Circuit boards lie in a cast pocket on a robot's frame, and the joint under the pocket's lid has to keep dust and splashes out. From the pocket's centre, the opening measures about 129 × 313 mm and the painted, as-cast rim round it is about 14 mm wide; the lid is 2 mm sheet, 156 × 340 mm. Six screws at x = ±71 and y = 0 and ±145 pass through sleeves 8 mm across, which hold the lid 4 mm above the rim. The lid comes off for service, at 5 to 40 °C. Four hundred are wanted a year.

An as-cast rim isn't flat enough for a thin, hard seal, and a 2 mm lid would bow between six screws if it had to press hard. Soft closed-cell foam suits both. I take 6 mm sheet, which the sleeves let down to 4 mm. A third of its thickness is there to follow the casting.

It is one closed frame, 158 × 342 mm outside and 126 × 310 mm inside, so there is no joint to leak. The strip is 16 mm wide. That is slightly more than the rim, so the rim stays covered when the casting or the fitter is a little off.

Six 8 mm holes fit round the sleeves, with 4 mm of foam left on either side of each. They also hold the loose sleeves over their threads while the lid goes on. A simple blade die cuts outline and holes in one stroke.

The model, in OpenSCAD:

```openscad
// Pocket gasket.

$fn = 96;

BOX_L = 156;
BOX_W = 340;
BOX_WALL = 12;
BOX_SCREWS = [for (x = [-71, 71], y = [-145, 0, 145]) [x, y]];
LID_SPACER = 8;
GASKET_T = 6;

module rounded_rectangle(l, w, r) {
    offset(r = r)
        square([l - 2 * r, w - 2 * r], center = true);
}

module gasket() {
    linear_extrude(height = GASKET_T)
        difference() {
            rounded_rectangle(BOX_L + 2, BOX_W + 2, 21);
            rounded_rectangle(BOX_L - 2 * BOX_WALL - 6, BOX_W - 2 * BOX_WALL - 6, 10);
            for (p = BOX_SCREWS)
                translate(p)
                    circle(d = LID_SPACER);
        }
}

gasket();
```
